Seven steel poles with magnets between them must hang as one platter on a piston rod. Design the piece that joins them. Z = 0 is the poles' soles, with the rod on the axis.

The poles are 4.1 thick, at X = 0, ±7.7, ±15.4 and ±23.1. Their tops are at Z = 8.9, each with M2.5 threads at Y = ±11.5 for 8 mm cap screws (head 4.5 x 2.5). The magnets end at Z = 8.05 and must not come out upward. The four poles at ±7.7 and ±15.4 also rise higher beyond |Y| = 14. The rod is 11.95 mm, with a 15 x 2 head at its lower end and a 1.5 mm rubber ring under that. The ring lands on the poles at Z = 8.1, and the head needs 0.9 of free play upward.

A steel plate is at Z = 17 when the platter is up. The rod tears the platter off with 1380 N, a million times. 600 a year.

The rod pulls in the middle and the poles resist out to 23 mm on each side, so this is a beam in bending. Each pole pulls with 197 N, and half the rod's thrust, 690 N, acts 4.3 mm from the centre, so the moment there is 197 x (7.7 + 15.4 + 23.1) - 690 x 4.3 = 6100 N mm. The section there, weakened by the rod's chamber and the screw holes, has a modulus of about 47 mm³, which gives 130 MPa. Repeated a million times, that calls for 7075-T6.

The plate is 50.3 x 27.9 mm and runs from Z = 8.1 to 15.6. Seven grooves, 4.2 wide and 0.8 deep, seat all the poles in one plane, and the ribs between the grooves lie 0.05 above the magnets and keep them in.

The chamber is 15.4 mm wide and 4.4 deep: ring 1.5, head 2 and play 0.9. A 3.1 mm roof with a 12.2 mm hole stays above the head. Grooves and chamber are milled in one set-up. The screw heads lie in a 2.8 mm rebate along each side, below the top.

CAD program (CadQuery, mm):

```python
"""Carrier. Seats all seven poles in one plane, and houses the rod's head.

Z = 0 here is the plate's underside, 8.1 above the poles' soles."""

import cadquery as cq

LEAD_IN = 0.3  # chamfer at the mouths of the grooves
PLAY = 0.1  # across a pilot or a bonded seat
POLES, POLE_PITCH = 7, 7.7
POLE_X = [(k - POLES // 2) * POLE_PITCH for k in range(POLES)]
SMALL_HOLE_D = 2.7
SMALL_SINK_D = 4.8
SMALL_SINK_H = 2.8
MAGNET_T, MAGNET_H = 3.5, 7
SHORT_L = 28
POLE_T = POLE_PITCH - MAGNET_T - PLAY
FOOT_H = 1
PLATTER_H, CARRIER_Z, POLE_SEAT_H = 15.6, FOOT_H + MAGNET_H + PLAY, 0.8
CARRIER_T = PLATTER_H - CARRIER_Z
CARRIER_L, CARRIER_W, CARRIER_R = 2 * POLE_X[-1] + POLE_T, SHORT_L - PLAY, 1
POLE_SCREW_Y = 11.5
POLE_SCREW_AT = [(x, side * POLE_SCREW_Y) for x in POLE_X for side in (1, -1)]
FLOAT = 0.9
ROD_HEAD_T = 2
CHAMBER_D = 15.4
BUFFER_T = 1.5
CHAMBER_H = BUFFER_T + ROD_HEAD_T + FLOAT
ROD_HOLE_D = 12.2

carrier = cq.Workplane("XY").rect(CARRIER_L, CARRIER_W).extrude(CARRIER_T).edges("|Z").fillet(CARRIER_R)

half = (POLE_T + PLAY) / 2
groove = (
    cq.Workplane("XZ")
    .polyline(
        [
            (-half - LEAD_IN, 0),
            (half + LEAD_IN, 0),
            (half, LEAD_IN),
            (half, POLE_SEAT_H),
            (-half, POLE_SEAT_H),
            (-half, LEAD_IN),
        ]
    )
    .close()
    .extrude(CARRIER_W, both=True)
)
for x in POLE_X:
    carrier = carrier.cut(groove.translate((x, 0, 0)))

carrier = carrier.cut(cq.Workplane("XY").circle(CHAMBER_D / 2).extrude(CHAMBER_H))
carrier = carrier.cut(cq.Workplane("XY").circle(ROD_HOLE_D / 2).extrude(CARRIER_T))

# The screws' heads lie in a rebate along each side
top = cq.Workplane("XY", origin=(0, 0, CARRIER_T))
carrier = carrier.cut(
    top.pushPoints([(0, -CARRIER_W / 2), (0, CARRIER_W / 2)])
    .rect(CARRIER_L, CARRIER_W - 2 * POLE_SCREW_Y + SMALL_SINK_D)
    .extrude(-SMALL_SINK_H)
)
carrier = carrier.cut(top.pushPoints(POLE_SCREW_AT).circle(SMALL_HOLE_D / 2).extrude(-CARRIER_T))

result = carrier
```
